Ten thousand servo motors a year each need a front housing that bolts to the machine by a 40 mm square flange, 5 mm thick, with a 30 h7 pilot 2.5 mm high and two M4 screws at 23 mm radius (135° and 315°). Measured from the mounting face on the axis, a 19 x 6 mm bearing lies from 5.9 mm behind to 0.1 mm in front, carries 116 N radially and slides under a spring washer 0.6 mm high; the winding, 22.4 to 34 mm in diameter, ends 5.8 mm behind, and the frame's 36.8 mm bore starts 7.5 mm behind, free for 1.9 mm. Two M3 screws at 22.5 mm radius (45° and 225°) arrive from the frame and end 2.7 mm behind the face, a pulley on the 8 mm shaft starts 7 mm in front, and an 8 x 15 x 3 mm shaft seal must be an option.

The bearing and the optional seal must share a short space ahead of the winding. The bearing seat's floor lies 0.7 mm in front of the mounting face, and the seal's 15 mm seat starts at 1.5 mm, so a 0.8 mm web separates them. The boss round the seal ends at 4.5 mm, 2.5 mm clear of the pulley.

At this volume an A380 die casting gives flange, pilot, boss and winding room in one shot, with draft on the walls. The fits are then turned. The 19.015 mm bearing seat lets the outer ring slide, and it is cut in one chucking with the 36.75 mm spigot, so that the rotor runs true in the frame.

The M3 holes are tapped through, and the screws engage 4.8 mm, 1.6 diameters. Behind the flange two corners are scooped away for the heads of the M4 screws.

The model, in build123d:

```python
"""Front bell. Die casting with flange, pilot and the sliding bearing seat."""

import math
from build123d import *

SIDE, CORNER_R = 40, 2
SCOOP, LOBE_R = 7.5, 1  # two corners are scooped out for the heads of the mounting screws
FRONT_H = 7.5
FLANGE_T, MOUNT_PCD, MOUNT_HOLE = 5, 46, 4.5  # 40 mm servo flange: two M4 on a 46 circle
PILOT_D, PILOT_H = 30, 2.5  # 40 mm servo flange: pilot 30 h7
NOSE_D, NOSE_H = 20, 4.5
TIE_PCD = 45
TIE_ANGLE = 45
TIE_D = 3
DRAFT, CORE_DRAFT, CAST_R, BLEND_R, LEAD_IN = 1, 2, 1, 0.3, 0.3
SPIGOT_D = 36.75
SPIGOT_H = 1.5
CAVITY_D = 35.3
SEAL_SEAT_D, SEAL_SEAT_H, SHAFT_HOLE = 15, 3, 9  # empty seat for the optional shaft seal 8 x 15 x 3
FRONT_BOSS_D, FRONT_BOSS_Z, FRONT_CAVITY_H, FRONT_SEAT_Z = 21.5, 1.8, 4.5, 8.2  # the boss keeps 1.6 from the winding's copper, and 0.4 from the resin round it
FRONT_BEARING = dict(bore=8, outer=19, width=6, race=11.5)  # 698
SLIDE_FIT = 0.015
UP = (Align.CENTER, Align.CENTER, Align.MIN)
DOWN = (Align.CENTER, Align.CENTER, Align.MAX)


def polar(radius, angle):
    return radius * math.cos(math.radians(angle)), radius * math.sin(math.radians(angle))


def lean(height, angle):
    return height * math.tan(math.radians(angle))


TIES = [polar(TIE_PCD / 2, TIE_ANGLE + turn) for turn in (0, 180)]
MOUNTS = [polar(MOUNT_PCD / 2, TIE_ANGLE + turn) for turn in (90, 270)]


def rims(part, *where):
    """The circular edges about the axis at each (diameter, height)."""
    return [e for e in part.edges().filter_by(GeomType.CIRCLE) for d, z in where
            if abs(2 * e.radius - d) < 0.003 and (e.arc_center - Vector(0, 0, z)).length < 0.003]


def body_outline():
    """The square section with two scooped corners."""
    with BuildSketch() as outline:
        RectangleRounded(SIDE, SIDE, CORNER_R)
        with Locations((SIDE / 2, -SIDE / 2), (-SIDE / 2, SIDE / 2)):
            RectangleRounded(2 * SCOOP, 2 * SCOOP, SCOOP / 2, mode=Mode.SUBTRACT)
        lobes = [v for v in outline.vertices() if v.X * v.Y < 0 and max(abs(v.X), abs(v.Y)) > SIDE / 2 - 0.01]
        fillet(lobes, LOBE_R)
    return outline.sketch


def front_bell_body(stock=0):
    """The front bell before its bores and holes, with stock on both flat faces; z = 0 is the joint with the frame."""
    body = body_outline()
    with BuildPart() as bell:
        with BuildSketch(Plane.XY.offset(FRONT_H + stock)):
            add(body)
        extrude(amount=-FRONT_H - 2 * stock, taper=DRAFT)
        split(bisect_by=Plane.XY.offset(FRONT_H - FLANGE_T), keep=Keep.BOTTOM)
        with BuildSketch(Plane.XY.offset(FRONT_H + stock)):
            RectangleRounded(SIDE, SIDE, CORNER_R)
        extrude(amount=-FLANGE_T - stock, taper=DRAFT)
        undersides = [f for f in bell.faces().filter_by(Axis.Z) if abs(f.center().Z - FRONT_H + FLANGE_T) < 0.01]
        fillet([e for f in undersides for e in f.edges() if math.hypot((e @ 0.5).X, (e @ 0.5).Y) < MOUNT_PCD / 2 + LOBE_R], BLEND_R)
        with Locations((0, 0, FRONT_H)):
            Cylinder(PILOT_D / 2, PILOT_H, align=UP)
            Cylinder(NOSE_D / 2, NOSE_H, align=UP)
        Cylinder(SPIGOT_D / 2, SPIGOT_H, align=DOWN)
        with BuildSketch(Plane.XZ) as room:  # room for the coil ends
            Polygon((0, -SPIGOT_H), (CAVITY_D / 2, -SPIGOT_H), (CAVITY_D / 2 - lean(FRONT_CAVITY_H + SPIGOT_H, 2 * CORE_DRAFT), FRONT_CAVITY_H),
                    (FRONT_BOSS_D / 2 + lean(FRONT_CAVITY_H - FRONT_BOSS_Z, 2 * CORE_DRAFT), FRONT_CAVITY_H),
                    (FRONT_BOSS_D / 2, FRONT_BOSS_Z), (0, FRONT_BOSS_Z), align=None)
            fillet(room.vertices().group_by(Axis.Y)[-1], CAST_R)
        revolve(axis=Axis.Z, mode=Mode.SUBTRACT)
    return bell.part


body, seat_d = front_bell_body(), FRONT_BEARING["outer"] + SLIDE_FIT
with BuildPart() as bell:
    add(body)
    Cylinder(seat_d / 2, FRONT_SEAT_Z, align=UP, mode=Mode.SUBTRACT)
    with Locations((0, 0, FRONT_H + NOSE_H)):
        CounterBoreHole(SHAFT_HOLE / 2, SEAL_SEAT_D / 2, SEAL_SEAT_H)
    chamfer(rims(bell, (SPIGOT_D, -SPIGOT_H), (seat_d, FRONT_BOSS_Z), (PILOT_D, FRONT_H + PILOT_H),
                 (NOSE_D, FRONT_H + NOSE_H), (SEAL_SEAT_D, FRONT_H + NOSE_H)), LEAD_IN)
    with Locations(*MOUNTS):
        Hole(MOUNT_HOLE / 2)
    with Locations(*TIES):  # M3, tapped through
        Hole(TIE_D / 2)

result = bell.part
```
